A foot pump's pedal plugs into a short steel tube. Two identical side plates under the tube turn it into a lever; design the plate.

Datum: the plunger's pin, with the lever level and "ahead" pointing away from the foot.
- The plunger's pin and, 35 mm ahead, the fulcrum's pin are both 8 mm and must turn in the plates.
- The tube is 26 mm outside. Its axis runs 23 mm above the pins, from 31 mm behind the datum to 4 mm ahead.
- The plates' inner faces stand 6.3 mm either side of the middle.
- A spring plate of 15 mm radius sits round the plunger, 33.5 mm below its pin, and moves with it. The lever tips up to 48° nose-down and must clear it.
- With someone standing on the pedal, the plunger pushes up with 5.9 kN and the fulcrum pulls down with 5.1 kN, shared by both plates.
- 6,000 a year.

Between the pins the plate is a short beam. Its share of the fulcrum's pull gives 2.55 kN x 35 mm = 89 Nm at the plunger's pin. With 6 mm S355 and about 21.6 mm of height there, less the hole, the stress is about 200 MPa even without help from the tube.

The top edge is straight and lies 11.6 mm above the pins, where the plate's inner face just meets the round of the tube. Outward from there the tube curves up and away, which leaves a natural groove for the weld, 32 mm long.

The lower edge stays 10 mm below the pins. Tipped by 48°, it clears the spring plate by about 2 mm; an edge 13 mm down would strike it. The front end is rounded with 9 mm radii, and toward the foot the plate tapers up to the tube.

Everything is laser cut in one pass, including the pin holes. They are 8.3 mm, so the pins still go through both plates after welding.

CAD program (FreeCAD, mm):

```python
"""Cheek. From the plunger pin; its top edge lies along the socket."""

import FreeCAD as App
import Part
from FreeCAD import Vector
from math import sqrt

PLATE = 6
CUT_PLAY = 0.3
SOCKET_D = 26
SMALL_PIN = 8
LEVER = 35
SOCKET_Z = 23
PUMP_SOCKET = (-31, 4)
CHEEK_Y, EYE_R = 6.3, 9

top = SOCKET_Z - sqrt((SOCKET_D / 2)**2 - CHEEK_Y**2)
end = LEVER + EYE_R + 1
points = [
    (PUMP_SOCKET[0] + 3, top), (PUMP_SOCKET[0] + 3, top - 4), (-6, -EYE_R - 1), (end, -EYE_R - 1),
    (end, EYE_R + 1), (PUMP_SOCKET[1], top),
]
outline = Part.makePolygon([Vector(x, y, 0) for x, y in points + points[:1]])
cheek = Part.Face(outline).extrude(Vector(0, 0, PLATE))

corners = [
    e for e in cheek.Edges
    if e.BoundBox.XMin > end - 0.1 and e.BoundBox.ZLength > PLATE - 0.1
]
cheek = cheek.makeFillet(EYE_R, corners)

for x in (0, LEVER):
    cheek = cheek.cut(Part.makeCylinder((SMALL_PIN + CUT_PLAY) / 2, PLATE + 2, Vector(x, 0, -1)))

result = cheek
Part.show(result)
```
